- Floor plate of a 45 kg indoor reception robot; 50 a year.
- Datum: x forward, y left, mm. Underside 38 above the floor.
- Two drive blocks at x=120: M6 screws at x±26, y=±150 and ±164; 5 mm dowels at x±12, y=±157. They set the wheels' alignment.
- Wheels 160x30 at (120,±200), axle 80 up.
- Casters swivel at (-130,±76), sweeping 131 across; hands may reach in beside them.
- M6 pillars and posts: (-48,±128), (-112,±158), (-83,±150).
- M5 skids: (218,±55), (-40,±215).
- M4: (172,±60), (208,±85), (100,±105), (-75,±182).
- Downward sensors, M3 pairs 24 apart across: (203,±158), (-100,±190), (-203,0); lengthwise: (140,±237).
- Switches, M3 pairs 22 apart: (215,±122) turned ±13°, (-150,±155) turned ±137°.
- Drain pipe, 12 across: (-22,94).
- Wheels carry 300 N together; the weight acts 89 behind their axle.
- Surrounding cover: 248 ahead, 276 aside, 232 behind; it moves 8 inward.

Nearly everything here is a hole in one plane, so a flat laser-cut plate does the job. I take 6 mm S235. It gives the M4 screws one and a half diameters of thread, and its weight sits low.

The wheels run in slots open to the front, with 4 mm beside each tread. At the slots' rear ends 362 mm of width remain between them. The bending there is 300 N x 76 mm = 23 N m, or about 10 MPa.

Laser-cut screw holes cannot align an axle. Each block's rear dowel therefore gets a 5.02 mm hole. Its front dowel gets a slot, 7 by 5.05 mm, that points at that hole: it squares the block and forgives scatter in the dowels' distance. The hole is reamed and the slot milled after plating, since 8 µm of zinc on the hole's wall would use up the pin's clearance.

The caster wells are 136 mm, leaving about 2.5 mm round the sweep. Their edges are chamfered 0.4 mm on both faces for the sake of hands. But each well breaks out through the plate's rim, which by itself would leave two sharp, square corners at its mouth, where a hand can meet them. These four corners are therefore rounded to 5 mm, and the whole rim is chamfered 0.4 mm like the wells. Zinc plating follows tapping.

CAD program (FreeCAD, mm):

```python
"""Chassis plate; z = 0 is its underside, 38 above the floor."""

import math
import FreeCAD as App
import Part
from FreeCAD import Vector

AXLE_X = 120
TRACK = 400
CHASSIS_T, EDGE_BREAK = 6, 0.4
BLOCK_Y = 182
WHEEL_SLOT = (AXLE_X - 76, BLOCK_Y - 1, TRACK - BLOCK_Y + 1)  # its rear end and its sides
CHASSIS = [(236, 40), (229, 108), (208, WHEEL_SLOT[1]), WHEEL_SLOT[:2], WHEEL_SLOT[::2], (169, WHEEL_SLOT[2]), (169, 237), (113, 264), (41, 264), (-70, 231),
           (-148, 176), (-167, 147), (-140, 95), (-160, 60), (-214, 36), (-221, 15)]
BLOCK_FEET = [(26, 18), (26, 32)]
BLOCK_DOWELS = (12, 25)
DOWEL_HOLE, DOWEL_SLOT = 5.02, (7, 5.05)  # for ISO 2338 pins of 5; the slot's length and width
CASTER_AT = (-130, 76)
CASTER_WELL = 136
PILLAR_AT = [(-48, 128), (-112, 158)]
POST_AT = (-83, 150)
MOUNT_AT = [(100, 105), (-75, 182)]
SKID_AT = [(218, 55), (-40, 215)]
DROP_AT, TAIL_DROP, DROP_PITCH = [(203, 158, 0), (140, 237, 90), (-100, 190, 0)], (-203, 0), 24  # x, y and turn; they ring the wheels and the casters
BUMPER_AT = [(215, 122, 13), (-150, 155, 137)]  # x, y and the way the plunger points
TRAY_FEET = [(172, 60), (208, 85)]
DRAIN_AT = (-22, 94)
DRAIN_D = 12


def both(points):
    """Points and their mirror images across the robot's middle."""
    return [(p[0], side * p[1], *p[2:]) for p in points for side in (1, -1)]


def screw_pair(place, reach):
    """The points at a reach to either side of a place given as x, y and turn."""
    x, y, turn = place
    a = math.radians(turn)
    return [(x - side * reach * math.sin(a), y + side * reach * math.cos(a)) for side in (1, -1)]


def upright(shape):
    """The edges that run through the plate's thickness."""
    return [e for e in shape.Edges if e.BoundBox.ZLength > CHASSIS_T / 2]


def outline(half, radius):
    """A rounded plate through half an outline and its mirror image."""
    points = [Vector(x, y, 0) for x, y in list(half) + [(x, -y) for x, y in half[::-1]]]
    plate = Part.Face(Part.makePolygon(points + points[:1])).extrude(Vector(0, 0, CHASSIS_T))
    return plate.makeFillet(radius, upright(plate))


def pierce(diameter, points):
    """Cutters for round holes."""
    return [Part.makeCylinder(diameter / 2, CHASSIS_T, Vector(x, y, 0)) for x, y in points]


def slot(length, width, x, y):
    """Cutter for a slot along x, sized over its round ends."""
    r = width / 2
    c = length / 2 - r
    wire = Part.Wire([
        Part.LineSegment(Vector(-c, -r, 0), Vector(c, -r, 0)).toShape(),
        Part.Arc(Vector(c, -r, 0), Vector(c + r, 0, 0), Vector(c, r, 0)).toShape(),
        Part.LineSegment(Vector(c, r, 0), Vector(-c, r, 0)).toShape(),
        Part.Arc(Vector(-c, r, 0), Vector(-c - r, 0, 0), Vector(-c, -r, 0)).toShape(),
    ])
    return Part.Face(wire).extrude(Vector(0, 0, CHASSIS_T)).translated(Vector(x, y, 0))


CASTERS, SKIDS = both([CASTER_AT]), both(SKID_AT)
DROPS = both(DROP_AT) + [(*TAIL_DROP, 0)]
DROP_HOLES = [place[:2] for place in DROPS]
BLOCK_SCREWS = both([(AXLE_X + side * x, BLOCK_Y - z) for x, z in BLOCK_FEET for side in (1, -1)])
REAR_DOWELS, FRONT_DOWELS = (both([(AXLE_X + side * BLOCK_DOWELS[0], BLOCK_Y - BLOCK_DOWELS[1])]) for side in (-1, 1))
PILLARS, DECK_POSTS, TRAY_SCREWS = both(PILLAR_AT), both([POST_AT]), both(TRAY_FEET)
DROP_SCREWS = [point for place in DROPS for point in screw_pair(place, DROP_PITCH / 2)]
BUMPERS = [(x, side * y, side * way) for x, y, way in BUMPER_AT for side in (1, -1)]
BUMPER_SCREWS = [point for place in BUMPERS for point in screw_pair(place, 11)]


def chassis_holes():
    return (pierce(6.6, BLOCK_SCREWS + DECK_POSTS + PILLARS)
            + pierce(5.5, SKIDS)
            + pierce(10, DROP_HOLES)
            + pierce(DRAIN_D + 2, [DRAIN_AT])
            + pierce(4, TRAY_SCREWS + both(MOUNT_AT))
            + pierce(3, DROP_SCREWS + BUMPER_SCREWS))


def make_chassis_plate():
    """Each bearing block is placed by its rear dowel in a reamed hole, and squared by its front dowel in a slot that points at that hole."""
    plate = outline(CHASSIS, 5)
    for x, y in CASTERS:
        well = Part.makeCylinder(CASTER_WELL / 2, CHASSIS_T, Vector(x, y, 0))
        # the cylinder's seam goes to the open side of the well
        plate = plate.cut(well.rotated(Vector(x, y, 0), Vector(0, 0, 1), 180))
    plate = plate.removeSplitter()
    mouths = [e for e in upright(plate) for x, y in CASTERS
              if e.CenterOfMass.x < x and (e.CenterOfMass - Vector(x, y, CHASSIS_T / 2)).Length < CASTER_WELL / 2 + 0.1]
    plate = plate.makeFillet(5, mouths)  # the corners at which the wells break out through the rim
    rim = [e for e in plate.Edges if e.BoundBox.ZLength < CHASSIS_T / 2]
    plate = plate.makeChamfer(EDGE_BREAK, rim)  # rim and wells: a hand that clears a caster reaches in there

    dowels = pierce(DOWEL_HOLE, REAR_DOWELS) + [slot(*DOWEL_SLOT, x, y) for x, y in FRONT_DOWELS]
    plate = plate.cut(Part.makeCompound(chassis_holes() + dowels))
    dowel_rims = [e for e in plate.Edges
                  if any((e.CenterOfMass - Vector(x, y, CHASSIS_T)).Length < DOWEL_SLOT[0] / 2 for x, y in REAR_DOWELS + FRONT_DOWELS)]
    return plate.makeChamfer(EDGE_BREAK, dowel_rims)


result = make_chassis_plate()
Part.show(result)
```
